Three clamps hold the dead end of a 12 mm hoist rope on its drum. Please design the clamp.

The drum is 397 mm across, with grooves at 13.5 mm pitch that carry the rope's middle at 200 mm radius. Under each clamp lie two turns of rope, 27 mm apart. The groove between them is empty and has an M10 thread through 8 mm of steel.

Measured along the drum from that thread, a brake disc stands 22.5 mm away on one side and a guard tube ends 29.5 mm away on the other. On the guard tube's side the middle of the last dead turn lies 27 mm away. Round the drum, the next clamp's middle is 53 mm away. The brake's caliper stands still over the clamps' path, 232 mm from the drum's axis.

The rope pulls with 7.6 kN, but two dead turns come first. At friction 0.1 they leave 7.6 / 3.5 = 2.2 kN for the three clamps together. The rope must not be nicked. Vacuum, no lubricant. We build three a year.

Each clamp is a bridge over the empty groove: one screw in the middle presses both turns equally. I saw it from 40 x 12 mm bright flat bar in S355, 42 mm long, and mill two 90° vees 27 mm apart.

The vees are 5.5 mm deep. The clamp then rides on the ropes with its underside at 203 mm radius, 4.5 mm above the drum, so all the screw's force goes into the rope. With 20 kN in the screw, each turn gets 10 kN. Friction in the groove alone gives 3 x 10 x 0.1 = 3 kN on the first turn, against 2.2 kN.

Along the drum the 42 mm leave 1.5 mm to the brake disc. On the other side a sharp sawn edge would come within 0.7 mm of the last dead turn, ready to nick it. So both sawn lower edges have a 1 mm chamfer: the gap is 1.2 mm, and the clamp fits either way round. Round the drum, 40 mm leaves 13 mm to the next clamp. Over that length the rope curves about 1 mm away from the straight vee at both ends, which keeps the edges off its wires. Outward, a cap screw's 10 mm head ends at 203 + 12 + 10 = 225 mm radius, 7 mm short of the caliper.

CAD program (OpenSCAD, mm):

```openscad
// Rope clamp. Three of them press the rope's last two turns into the drum, behind two dead turns; the groove under their screws stays empty.

$fn = 96;
eps = 0.01;

CLEAR_M10 = 11;  // ISO 273, medium
ROPE_D = 12;
DRUM_R = 200;
GROOVE_PITCH = 13.5;
ROPE_CLAMP = [40, 42, 12];
ROPE_CLAMP_R = 203;
CHAMFER = 1;

ROPE_VEE = DRUM_R + ROPE_D / sqrt(2) - ROPE_CLAMP_R;

module clamp_profile() {
    w = ROPE_CLAMP[1] / 2;
    h = ROPE_CLAMP[2];
    difference() {
        // no sharp sawn edge beside the last dead turn
        polygon([
            [-w + CHAMFER, 0], [w - CHAMFER, 0], [w, CHAMFER],
            [w, h], [-w, h], [-w, CHAMFER]
        ]);
        for (side = [-1, 1])
            translate([side * GROOVE_PITCH, 0])
                circle(r = ROPE_VEE, $fn = 4);
    }
}

difference() {
    rotate([90, 0, 90])
        linear_extrude(height = ROPE_CLAMP[0], center = true)
            clamp_profile();
    translate([0, 0, -eps])
        cylinder(d = CLEAR_M10, h = ROPE_CLAMP[2] + 2 * eps);
}
```
